This is the left base of an indoor gantry; a belt-driven carriage runs inside it. Datum: front end x = 0, middle y = 0, underside z = 0. Length 654 mm.

- Rails: 15 wide, 600 long from x = 48, at y = ±23.5, z = 10; M3 every 40 from x = 68.
- Carriage: ±42.5 wide from z = 24 to 52, ±40 from there to 58, ±57 above.
- Belt's return run: 25 wide, down to z = 8.7.
- Belt tensioners: M4 at x = 25, y = ±35, on z = 10; feet out to y = ±40. They hold a pulley 30 wide and 42 across, its axis at x = 25, z = 29.
- Steel cover band 88 × 0.1 at z = 56.3, on magnet strips 2.5 × 1.
- End blocks: M4 at (y, z) = (±53, 31), (±50, 6.5).
- Host: M5 bolts from above, y = ±54, every 100 from x = 31.
- Sensors: M3 at y = -53.75, z = 38, x = 106, 118, 465, 477, 603, 615; their leads need cover.
- Cable tray: M4 in the +y side, z = 31, x = 80, 250, 410, 558.
- Load: 160 N of weight.
- 200 a year, plus 200 right bases of this section.

The section is the same from end to end, and left and right bases use about 260 m a year, so I have it extruded in 6063-T6 and sawn to 654 mm. It is a channel 120 wide and 57 high. Its lips stand 82 mm apart, 1 mm clear of the carriage on each side, and have a recess for the band and a step for the magnets.

Outside, shoulders at z = 38 carry the host bolts and the sensors. The bolt heads are sunk 7 mm. A closed duct, 4.5 × 13 mm, runs in each side between channel and bolts; slanted holes lead the sensor leads into it.

The floor is at 11.5, and drops to 6 in the middle, which leaves 2.7 mm under the belt. The rail seats are milled down to 10, because the rails need a truer face than a die gives. One rail bears on its milled shoulder at y = 31. The other has 0.3 mm of room, so the carriage can line it up.

CAD program (CadQuery, mm):

```python
"""Left profile."""

import math
import cadquery as cq

DOWN = (0, 0, -1)
AHEAD = (1, 0, 0)
BACK = (-1, 0, 0)
RIGHT = (0, -1, 0)
BOTH = (-1, 1)
PITCH = {3: 0.5, 4: 0.7}  # ISO metric coarse
CLEARANCE = {5: 5.5}
DRILL_POINT = 118
SHORT_TAP = 8  # depth of thread for the sensors' M3 screws


class RAIL_15:
    width = 15
    pitch = 40


class X:
    length = 654
    half = 60
    shoulder = 38
    edge = 2
    neck = 48
    mouth = 41
    height = 57
    groove = 9
    line = 50
    band = 44
    end_screw = (4, 20, 9.5)
    end_screws = [(53, 31), (50, 6.5)]
    inside = [(43.5, 11.5), (15.5, 11.5), (15.5, 6), (0, 6)]
    duct = (45.2, 49.7, 13, 26)  # the sensors' leads lie in the duct, walled off from the bolts
    rail = RAIL_15
    rails = (-23.5, 23.5)
    seat = 10
    seat_wide = 16
    rail_from = 48
    rail_length = 600
    sensor_screws = 53.75
    sensors = [(146, -1), (505, -1), (575, 1)]


SCORE = (2, 0.6)  # wide, deep
HOLE_PITCH = 100  # of the holes in every shoulder
BOLT_FIRST, BOLT_ROW, BOLT_SEAT, BOLT_HEAD = 31, 54, 31, 10  # the bases' M5 bolts


class BAND:
    """Spring-hard strip; it lies in a recess in the lips, and the slider lifts it as it passes."""
    recess = 0.7
    play = 0.5


RIM_BREAK = 0.3  # on the edge of that recess
MAGNET, LIP = (2.5, 1), 4  # the strips that hold the band down: wide, thick; the lips' depth
RAIL_FLOAT = 0.3  # of the second rail of a pair, which is lined up by the carriage
IDLER_AT = 25


class TENSION_BLOCK:
    foot = 40
    clamp = 35


class X_TRAY:
    screws = (80, 250, 410, 558)
    screw_height = 31


class SENSOR_PLATE:
    lead_hole = 4.5


class X_SENSOR_PLATE:
    screws = (28, 40)
    offset = 4
    lead = 5.5
    lead_slant = 15


def hole_shape(rim):
    """What one hole takes away, along z from its mouth."""
    return cq.Workplane("XZ").polyline(rim).close().revolve(360, (0, 0, 0), (0, 1, 0)).val()


def drill_tip(r):
    return r / math.tan(math.radians(DRILL_POINT / 2))


def tapped(screw, depth):
    r, core = screw / 2, (screw - PITCH[screw]) / 2
    drilled = depth + 3 * PITCH[screw]
    return hole_shape([(0, 0), (r, 0), (r, depth), (core, depth), (core, drilled), (0, drilled + drill_tip(core))])


def drill(body, shape, into, mouths):
    """Cuts a set of like holes from the body."""
    for mouth in mouths:
        place = cq.Location(cq.Plane(origin=mouth, normal=into))
        body = body.cut(cq.Workplane(obj=shape.moved(place)))
    return body


def mirrored(half):
    """A whole outline from one half."""
    return half + [(-y, z) for y, z in reversed(half) if y]


def steps_along(first, pitch, end):
    return [first + k * pitch for k in range(int((end - first) // pitch) + 1)]


def score(y, z):
    wide, deep = SCORE
    return [(y, z - wide / 2), (y - deep, z - wide / 4), (y - deep, z + wide / 4), (y, z + wide / 2)]


def outside(m):
    """Left half of a module's outline, from the middle of its underside to the top of its neck."""
    return [(0, 0), (m.half - 0.5, 0), (m.half, 0.5), *score(m.half, m.groove), (m.half, m.shoulder - m.edge), (m.half - m.edge, m.shoulder),
            (m.neck, m.shoulder), *score(m.neck, m.line), (m.neck, m.height - 1), (m.neck - 1, m.height)]


def profile_section(m):
    """The extrusion's outline. Each lip has a recess for the band, and a step for a magnet strip."""
    rim, step, bed = m.band + BAND.play, m.mouth + MAGNET[0], m.height - BAND.recess
    lip = [(rim + RIM_BREAK, m.height), (rim, m.height - RIM_BREAK), (rim, bed), (step, bed), (step, bed - MAGNET[1]),
           (m.mouth, bed - MAGNET[1]), (m.mouth, m.height - LIP), (m.inside[0][0], m.height - LIP)]
    return mirrored(outside(m) + lip + m.inside)


def rail_seats(m):
    """Each rail's milled seat, across: from its free side to its shoulder. Only the master rail bears on that."""
    shoulders = [(row + m.rail.width / 2, 1) if row >= 0 else (row - m.rail.width / 2 - RAIL_FLOAT, -1) for row in m.rails]
    return [(edge - side * m.seat_wide, edge) for edge, side in shoulders]


def end_screws(m, x):
    return [(x, s * y, z) for y, z in m.end_screws for s in BOTH]


LEAD_WAY = (0, math.sin(math.radians(X_SENSOR_PLATE.lead_slant)), -math.cos(math.radians(X_SENSOR_PLATE.lead_slant)))  # from under a sensor into the duct
TENSION_SEAT = (X.rail_from - 2, TENSION_BLOCK.foot + 0.5, 7.5)  # milled for the tension blocks: long, out to, corner
m = X

# The extrusion and its ducts
y0, y1, z0, z1 = m.duct
body = (
    cq.Workplane("YZ")
    .polyline(profile_section(m)).close()
    .pushPoints([(s * (y0 + y1) / 2, (z0 + z1) / 2) for s in BOTH])
    .rect(y1 - y0, z1 - z0)
    .extrude(m.length)
)

# Milled seats for the rails and the tension blocks
seat_plane = cq.Workplane("XY", origin=(0, 0, m.seat))
for a, b in rail_seats(m):
    body = body.cut(seat_plane.center(m.length / 2, (a + b) / 2).rect(m.length, m.seat_wide).extrude(2))
body = body.cut(
    seat_plane
    .rect(2 * (TENSION_SEAT[0] + TENSION_SEAT[2]), 2 * TENSION_SEAT[1])
    .extrude(2)
    .edges("|Z").fillet(TENSION_SEAT[2])
)

# Rails' screws and tension clamps, tapped through the floor
rail_holes = steps_along(m.rail.pitch / 2, m.rail.pitch, m.rail_length)
body = (
    body.copyWorkplane(seat_plane)
    .pushPoints([(m.rail_from + x, y) for y in m.rails for x in rail_holes])
    .hole(3)
)
body = (
    body.copyWorkplane(seat_plane)
    .pushPoints([(IDLER_AT, s * TENSION_BLOCK.clamp) for s in BOTH])
    .hole(4)
)

# Bolts through the shoulders
body = (
    body.copyWorkplane(cq.Workplane("XY", origin=(0, 0, m.shoulder)))
    .pushPoints([(x, s * BOLT_ROW) for x in steps_along(BOLT_FIRST, HOLE_PITCH, m.length) for s in BOTH])
    .cboreHole(CLEARANCE[5], BOLT_HEAD, m.shoulder - BOLT_SEAT)
)

# Screws in both ends
size, length, grip = m.end_screw
end_hole = tapped(size, length - grip + 1.5)
body = drill(body, end_hole, AHEAD, end_screws(m, 0))
body = drill(body, end_hole, BACK, end_screws(m, m.length))

# Sensors' screws, and the slanted holes for their leads
body = drill(body, tapped(3, SHORT_TAP), DOWN,
             [(at + way * x, -m.sensor_screws, m.shoulder) for at, way in m.sensors for x in X_SENSOR_PLATE.screws])
r, depth = SENSOR_PLATE.lead_hole / 2, m.shoulder - (z0 + z1) / 2
lead_hole = hole_shape([(0, -r), (r, -r), (r, depth), (0, depth + drill_tip(r))])  # a slanted hole begins above its face
sensor_row = m.sensor_screws + X_SENSOR_PLATE.offset  # how far the sensors' slots lie beside the module's middle
body = drill(body, lead_hole, LEAD_WAY, [(at, X_SENSOR_PLATE.lead - sensor_row, m.shoulder) for at, _ in m.sensors])

# Tray's screws
body = drill(body, tapped(4, 10), RIGHT, [(x, m.half, X_TRAY.screw_height) for x in X_TRAY.screws])

result = body
```
